Air must not leak in under the lid of the dirty-water tank, or the robot stops picking up water. We need the seal between the two, 4,000 a year.

The mouth is 220 × 74 mm with 15 mm corner radii; take its centre and the tank's top face as datum. The top is flat for 13.5 mm beyond the mouth. A filter box hangs in the mouth by a rim of 229 × 83 mm, 2 mm high. The lid's flat flange covers 250 × 104 mm, and two hand screws draw it down until its feet stop it 7 mm above the tank's top.

A fan holds the inside at 17 kPa below the air outside. The tank is rotationally moulded, so its top isn't quite flat. Cleaners open the lid often, and the water carries detergent.

The lid's feet fix the gap at 7 mm, so the seal has to be soft enough to close it under two hand screws and to follow an uneven moulding. Closed-cell EPDM foam does both, holds air and stands up to detergent.

I make it 10 mm thick, which the gap squeezes by 30%. New, it seals over dips of up to about 2 mm in the tank's top, where 1 mm of squeeze is left; over a 3 mm dip it would only touch, and leak.

The ring is 230 × 84 mm inside, 0.5 mm clear of the filter's rim all round, so that it bears on the tank's flat top and not on the rim. Outside it is 247 × 101 mm, which uses the whole flat land and makes it 8.5 mm wide. The corners run parallel to the mouth's.

The suction draws the ring inward with 17 kPa · 7 mm = 0.12 N per mm of length. I bond it to the lid, so it can't creep and comes away with the lid. A plain flat ring is cut from sheet on a steel-rule die.

The part in build123d (millimetres):

```python
"""Tank gasket."""

import math
from build123d import *

MOUTH_SIZE = (220, 74)
MOUTH_R = 15
FOAM = {"tank": 10, "filler": 8, "rail": 3}  # free thickness of each seal; each is squeezed by about a third
PLANES = {"x": Plane.YZ, "y": Plane.XZ, "z": Plane.XY}
UP = (0, 0, 1)


def polyline(points, closed=True):
    """Lines through (u, v) points; a third number rounds that corner."""
    at, corners = [Vector(p[0], p[1]) for p in points], []
    for k, p in enumerate(points):
        if len(p) < 3 or not p[2]:
            corners.append([at[k]])
            continue
        a, b = (at[k - 1] - at[k]).normalized(), (at[(k + 1) % len(at)] - at[k]).normalized()
        half = math.radians(a.get_angle(b)) / 2
        reach = p[2] / math.tan(half)
        corners.append([at[k] + a * reach, at[k] + (a + b).normalized() * (p[2] / math.sin(half) - p[2]), at[k] + b * reach])
    edges = []
    for k, corner in enumerate(corners):
        if len(corner) == 3:
            edges.append(Edge.make_three_point_arc(*corner))
        if (closed or k < len(at) - 1) and (corners[(k + 1) % len(at)][0] - corner[-1]).length > 1e-6:
            edges.append(Edge.make_line(corner[-1], corners[(k + 1) % len(at)][0]))
    return edges


def outline(points):
    return Face(Wire(polyline(points)))


def span(u0, u1, v0, v1, r=0):
    return outline([(u0, v0, r), (u1, v0, r), (u1, v1, r), (u0, v1, r)])


def oblong(size, r=0, at=(0, 0), grow=0):
    w, h = size[0] / 2 + grow, size[1] / 2 + grow
    return span(at[0] - w, at[0] + w, at[1] - h, at[1] + h, min(r + grow, w, h) if r else 0)


def inward(face, edge, t):
    middle = Vector(UP).cross(edge % 0.5)
    return Vector(UP).cross(edge % t) * (1 if face.is_inside(edge @ 0.5 + middle * 0.02) else -1)


def rim(face, inset, z):
    """A smooth outline, moved in by inset and lifted to z."""
    spots = [(e, [e @ t + inward(face, e, t) * inset + Vector(0, 0, z) for t in (0, 0.5, 1)]) for e in face.edges()]
    return Wire([Edge.make_line(p[0], p[2]) if e.geom_type == GeomType.LINE else Edge.make_three_point_arc(*p) for e, p in spots])


def wrapped(face, profile):
    """The solid whose side is a profile of (inset, z) led round a smooth outline of lines and arcs."""
    faces = [Face(rim(face, *profile[k][:2])) for k in (0, -1)]
    for edge in face.edges():
        way = inward(face, edge, 0)
        for part in (Plane(edge @ 0, x_dir=way, z_dir=way.cross(Vector(UP))) * e for e in polyline(profile, closed=False)):
            if edge.geom_type == GeomType.LINE:
                faces.append(Face.extrude(part, edge @ 1 - edge @ 0))
            else:
                faces.append(Face.revolve(part, math.degrees(edge.length / edge.radius), Axis(edge.arc_center, (edge @ 0 - edge.arc_center).cross(edge % 0))))
    return Solid(Shell(faces)).fix()


def prism(on, face, a, b, draft=0):
    """A sketch extruded from a to b along an axis or a plane's normal; it narrows toward b by draft."""
    plane, (a, b) = PLANES.get(on) if isinstance(on, str) else on, (-a, -b) if on == "y" else (a, b)
    inset = abs(b - a) * math.tan(math.radians(draft))
    if not draft:
        return plane * Solid.extrude(face.moved(Pos(0, 0, a)), (0, 0, b - a))
    if len(face.edges()) == 1:
        circle = face.edge()
        return plane * Solid.make_cone(circle.radius, circle.radius - inset, abs(b - a), Plane(circle.arc_center + Vector(0, 0, a), z_dir=(0, 0, b - a)))
    return plane * wrapped(face, [(0, a), (inset, b)])


def pad(on, face, a, b, draft=0):
    add(prism(on, face, a, b, draft))


def pocket(on, face, a, b, draft=0):
    add(prism(on, face, a, b, draft), mode=Mode.SUBTRACT)


name = "tank"
size = MOUTH_SIZE
r = MOUTH_R
inner = 5
outer = 13.5

with BuildPart() as ring:
    pad("z", oblong(size, r, grow=outer), 0, FOAM[name])
    pocket("z", oblong(size, r, grow=inner), -1, FOAM[name] + 1)

result = ring.part
```
